Two hundred a year are needed of the left side member of a small milling machine's gantry, which carries one end of two 16 mm guide shafts (M5 in their ends) and the free end of the lead screw between them. In mm forward of the rear cross plate's face and up from the base rail's centre, the shafts lie at (65, 175) and (65, 263), the screw with its 22 x 7 mm bearing at (65, 219), two 20 x 40 mm beams, on edge and with M5 threads in their ends 10 above and below centre, at (22, 167) and (22, 307), an M8 x 1 switch at (73, 245), a wall's M4 screw at (63, 322), the M4 earth screw at (15, 237), and the rail's M5 nuts at 19, 81 and 143 forward, 10 above and below its centre; a hood-support bar takes four M4 screws, 53, 151, 272 and 309 mm up, on a line that leans back 15 degrees and is 75 mm forward at the top one. The carriage can hit the inner face with 210 N, the screw must come out sideways with the gantry standing, and the rear cross plate, whose M5 screw lies level with the rail's centre and 6 mm outside the inner face, has to square the part.

Everything here depends on the hole positions, so the part is milled from one 12 mm 6061 plate, 350 mm high. The front edge leans with the hood-support bar, whose M4 threads lie 4 mm behind it.

The rear edge is a machined face with an M5 thread in it. Drawn against the cross plate, it sets the upright square, without relying on the play in the rail screws.

The shafts sit 5 mm deep and are held by M5 screws from outside. The screw's bearing gets a 22 mm bore right through, with four M3 threads for an outside plate. With that plate off, bearing and 10 mm screw leave to the left; a blind seat would mean taking the gantry apart.

The rail screws' heads are sunk 5.5 mm into the inner face. A bare, shallow land on the outside, with an M4 thread, takes the frame's earth lead.

The part in FreeCAD (millimetres):

```python
"""Upright left. The inner face lies on x = 0, y runs to the rear and z up; the rear cross plate's face is at y = 193, the base rail's centre at z = 98."""

import FreeCAD as App
import Part
from FreeCAD import Vector
from math import cos, radians, sin, tan

ROOF_Z = 515
SEAM_Y = 139
SEAM_LEAN = 15
WALL_Y = 161
CHEEK_SCREW = (130, 420)
JAMB_BACK = -4
BAR_SIZE = (20, 8)
BAR_SCREWS = (273, 375)
EARTH_AT, EARTH_LAND = dict(cover=(-50, 420), shell=(-212, 380), wall=(-170, 301), upright=(178, 335)), (12, 0.3)
STOP_BLOCK_SCREWS = (110, 148)
PLATE = 12
UPRIGHT_TOP_Z = 428
UPRIGHT_SCREW_YS = (50, 112, 174)
CELL = 20
RAIL_Z = 98
REAR_Y = 193
BEAM_ZS = (265, 405)
BEAM_Y = WALL_Y + CELL / 2
PORTS = (-CELL / 2, CELL / 2)
BEARING_D = 22
RETAINER_PITCH = 24
SHAFT_SEAT = 5
LEAD_IN = 0.5
BUSH_16 = dict(shaft=16, height=19, width=50, length=44, top=38.5, wing=32.5, bush=28, holes=(36, 34))
X_AXIS_Y, X_AXIS_Z, X_SHAFT_PITCH = 128, 317, 88
X_SWITCH_AT = (120, 343)
PITCH = {3: 0.5, 4: 0.7, 5: 0.8, 8: 1}
CLEAR = {3: 3.4, 4: 4.5, 5: 5.5}
COUNTERBORE = {4: (8, 4.5), 5: (9.5, 5.5)}
LEFT = Vector(-1, 0, 0)
BACK = Vector(0, 1, 0)
SIDES = (1, -1)
SEAM_DOWN = Vector(0, -sin(radians(SEAM_LEAN)), -cos(radians(SEAM_LEAN)))
SEAM_OUT = Vector(0, -cos(radians(SEAM_LEAN)), sin(radians(SEAM_LEAN)))

cuts = []


def on_seam(x, down, out):
    return Vector(x, SEAM_Y, ROOF_Z) + SEAM_DOWN * down + SEAM_OUT * out


def seam_y(z, out):
    return SEAM_Y - (ROOF_Z - z) * tan(radians(SEAM_LEAN)) - out / cos(radians(SEAM_LEAN))


def corners(place, across):
    """The four places of a square pattern."""
    return [place + Vector(0, i * across / 2, k * across / 2) for i in (-1, 1) for k in (-1, 1)]


def drill(places, z_dir, d, depth):
    """Holes into a face, with z_dir pointing out of it."""
    for p in places:
        cuts.append(Part.makeCylinder(d / 2, depth, p, z_dir * -1))


def tap_blind(places, z_dir, d, depth):
    """A thread, with its tap drill three pitches deeper."""
    drill(places, z_dir, d, depth)
    drill(places, z_dir, d - PITCH[d], depth + 3 * PITCH[d])


def counterbore(places, z_dir, d, depth):
    drill(places, z_dir, CLEAR[d], depth)
    drill(places, z_dir, *COUNTERBORE[d])


def seat(places, z_dir, d, depth):
    """A fitting bore with its lead-in."""
    drill(places, z_dir, d, depth)
    for p in places:
        cuts.append(Part.makeCone(d / 2 + LEAD_IN, d / 2, LEAD_IN, p, z_dir * -1))


def shaft_ends(places, z_dir, d):
    seat(places, z_dir, d, SHAFT_SEAT)
    drill(places, z_dir, CLEAR[5], PLATE)


inward, bottom = Vector(1, 0, 0), RAIL_Z - CELL

outline = Part.makePolygon([
    Vector(-PLATE, seam_y(bottom, JAMB_BACK), bottom),
    Vector(-PLATE, REAR_Y, bottom),
    Vector(-PLATE, REAR_Y, UPRIGHT_TOP_Z),
    Vector(-PLATE, seam_y(UPRIGHT_TOP_Z, JAMB_BACK), UPRIGHT_TOP_Z),
    Vector(-PLATE, seam_y(bottom, JAMB_BACK), bottom),
])
plate = Part.Face(outline).extrude(inward * PLATE)
plate = plate.makeFillet(3, [e for e in plate.Edges if e.BoundBox.XLength > PLATE / 2])

counterbore([Vector(0, y, RAIL_Z + z) for y in UPRIGHT_SCREW_YS for z in PORTS], inward, 5, PLATE)
tap_blind([Vector(-PLATE / 2, REAR_Y, RAIL_Z)], BACK, 5, 15)
drill([Vector(0, BEAM_Y, beam + z) for beam in BEAM_ZS for z in PORTS], inward, CLEAR[5], PLATE)
drill([on_seam(0, s, JAMB_BACK - BAR_SIZE[1] / 2) for s in (*STOP_BLOCK_SCREWS, *BAR_SCREWS)], inward, 4, PLATE)
drill([Vector(0, *CHEEK_SCREW)], inward, 4, PLATE)
shaft_ends([Vector(0, X_AXIS_Y, X_AXIS_Z + k * X_SHAFT_PITCH / 2) for k in SIDES], inward, BUSH_16["shaft"])
screw = Vector(0, X_AXIS_Y, X_AXIS_Z)
seat([screw], inward, BEARING_D, PLATE)  # the X screw leaves this way with its far bearing
seat([screw + LEFT * PLATE], LEFT, BEARING_D, PLATE)
drill(corners(screw, RETAINER_PITCH), inward, 3, PLATE)
drill([Vector(0, *X_SWITCH_AT)], inward, 8, PLATE)
drill([Vector(0, *EARTH_AT["upright"])], inward, 4, PLATE)
drill([Vector(-PLATE, *EARTH_AT["upright"])], LEFT, *EARTH_LAND)  # left bare

for c in cuts:
    plate = plate.cut(c)

result = plate.removeSplitter()
Part.show(result)
```
